This is the block at the heart of a robot's wrist, where the bending axis (y) crosses the tool's turning axis (x). Datum: that crossing, x forward (mm).
- It swings ±135° in a fork 68 wide; stay within 70 of the bending axis.
- Left: reducer ring, 80 across and 15 thick, its back at y 15.5, eight M3 on a 72 circle. A bearing 11 × 3 is sunk behind that face.
- Right: shaft cartridge with a 24 spigot, its flange at y −32, four M3 on a 31 circle.
- Front: tool drive with a 24 spigot, its face at x 43, four M4 at 13 wide × 82 high.
- Two bevel gears, 21.5 across, mesh at the crossing in grease, which must be renewable.
- Loads: 118 N from the tool; 37 N m peak about the bending axis.
- 400 a year.

Three units meet here, and the gears mesh well only if their bores cross truly. I mill the body from a block of 6061-T6, so that the bores relate to each other by machining alone. The block is only 92 × 70 × 98 mm, so although about half of it becomes chips, that is less than 1 kg.

The body is 64 mm wide and leaves 2 mm to each side of the fork. Round the bending axis its radius is 44 mm, which leaves a 4 mm wall about the reducer's ring, and 3 mm at the flat front. Eight M3 at a radius of 36 mm share the 37 N m: 37/(0.036 × 8) = 128 N each.

The front screws lie 82 mm apart, outside the round body, so two ears carry them. The ears are 28 mm wide and stay beside the reducer, whose seat begins at y 15.5. They reach 64 mm from the axis.

The two 24 mm bores run into each other and form the gears' room. Two M6 ports at the back let grease in and out. Each bore's mouth has a chamfer that holds an O-ring.

CAD program (CadQuery, mm):

```python
"""Wrist body."""

import math
import cadquery as cq

STOCK = 2  # with 1 more, how far a cut reaches above its face
LEAD_IN = 0.5  # chamfer of seats
THIN_CORD = 1  # of the O-rings, which are squeezed by a fifth
PITCH = {3: 0.5, 4: 0.7, 6: 1}


class Reducer:
    """A strain-wave reducer with its crossed-roller bearing."""

    def __init__(self, outer, length, outer_pcd, outer_count):
        self.outer = outer
        self.length = length
        self.outer_pcd = outer_pcd
        self.outer_count = outer_count


SIZE_17 = Reducer(80, 18.5, 72, 8)
BEARINGS = {"618/5": (5, 11, 3)}  # bore, outside, width
GREASE_SCREW = 6
FORK_GAP = 34
BODY_R, BODY_HALF, BODY_FRONT, EAR, EAR_BOLTS = 44, 32, 43, (28, 94), (13, 82)
NOSE_D = 67
BOSS_D = 24
CARTRIDGE_PCD = 31


def core_size(m):
    return round((m - PITCH[m]) * 20 + 0.01) / 20


def tapped(places, m, depth):
    """The drill passes the tap by two pitches."""
    return places.cboreHole(core_size(m), m, depth, depth + 2 * PITCH[m])


def sealed_seat(place, d, depth, cord):
    """Its lead-in is the three-cornered gland of an O-ring, between the spigot and its flange."""
    return place.cskHole(d, d + 2 * 1.4 * cord, 90, depth)


J5_BACK = FORK_GAP - SIZE_17.length


def wrist_outline(points, half):
    """From the side: round about the bending axis, with a flat front for the tool drive.

    The points run along the upper side, from inside the round to the front."""
    (x, z), (x1, z1) = points[:2]
    dx, dz = x1 - x, z1 - z
    a, b, c = dx**2 + dz**2, x * dx + z * dz, x**2 + z**2 - BODY_R**2
    t = (-b + math.sqrt(b**2 - a * c)) / a
    upper = [(x + t * dx, z + t * dz)] + points[1:]  # starts where the side leaves the round
    lower = [(px, -pz) for px, pz in upper]
    return (
        cq.Workplane("XZ")
        .moveTo(*upper[0])
        .threePointArc((-BODY_R, 0), lower[0])
        .polyline(lower[1:] + upper[:0:-1], includeCurrent=True)
        .close()
        .extrude(half, both=True)
        .edges("|Y").edges("<X").fillet(20)
    )


# the middle carries the two ears
body = wrist_outline([(12, BODY_R - 2), (BODY_FRONT + 1, NOSE_D / 2)], BODY_HALF)
ears = wrist_outline([(0, BODY_R - 1), (29, EAR[1] / 2), (BODY_FRONT + 1, EAR[1] / 2)], EAR[0] / 2)
body = body.union(ears)

WRIST_RIGHT = cq.Workplane("XZ", origin=(0, -BODY_HALF, 0))
WRIST_FRONT = cq.Workplane("YZ", origin=(BODY_FRONT, 0, 0))
J5_FLOOR = cq.Workplane("ZX", origin=(0, J5_BACK, 0))

body = body.cut(WRIST_FRONT.rect(70, 100).extrude(STOCK + 1))

# left: seats of the reducer and of the bearing behind it
_, outside, wide = BEARINGS["618/5"]
seats = (
    cq.Workplane("XY")
    .polyline([
        (0, J5_BACK - 7),
        (9 / 2, J5_BACK - 7),
        (9 / 2, J5_BACK - wide),
        (outside / 2, J5_BACK - wide),
        (outside / 2, J5_BACK - LEAD_IN),
        (outside / 2 + LEAD_IN, J5_BACK),
        (SIZE_17.outer / 2, J5_BACK),
        (SIZE_17.outer / 2, BODY_HALF - LEAD_IN),
        (SIZE_17.outer / 2 + LEAD_IN, BODY_HALF),
        (0, BODY_HALF),
    ])
    .close()
    .revolve(360, (0, 0), (0, 1))
)
body = body.cut(seats)
body = tapped(
    body.copyWorkplane(J5_FLOOR).polarArray(SIZE_17.outer_pcd / 2, 22.5, 360, SIZE_17.outer_count), 3, 6.5)

# right
body = sealed_seat(body.copyWorkplane(WRIST_RIGHT), BOSS_D, BODY_HALF + 10.5, THIN_CORD)
body = tapped(body.copyWorkplane(WRIST_RIGHT).polarArray(CARTRIDGE_PCD / 2, 45, 360, 4), 3, 7)

# front
body = sealed_seat(body.copyWorkplane(WRIST_FRONT), BOSS_D, BODY_FRONT - 7.5, THIN_CORD)
body = tapped(body.copyWorkplane(WRIST_FRONT).rarray(*EAR_BOLTS, 2, 2), 4, 7.5)

# the bevel gears' grease, in and out; that of the tool drive comes out here too
mitre_port = (
    cq.Workplane("YZ", origin=(BOSS_D / 2 - 1, 0, 0))
    .circle(core_size(GREASE_SCREW) / 2)
    .extrude(BODY_R - BOSS_D / 2 + 1)
    .union(cq.Workplane("YZ", origin=(BODY_R - 8, 0, 0)).circle(GREASE_SCREW / 2).extrude(8 + STOCK))
)
for angle in (-135, 135):
    body = body.cut(mitre_port.rotate((0, 0, 0), (0, 1, 0), angle))

result = body
```
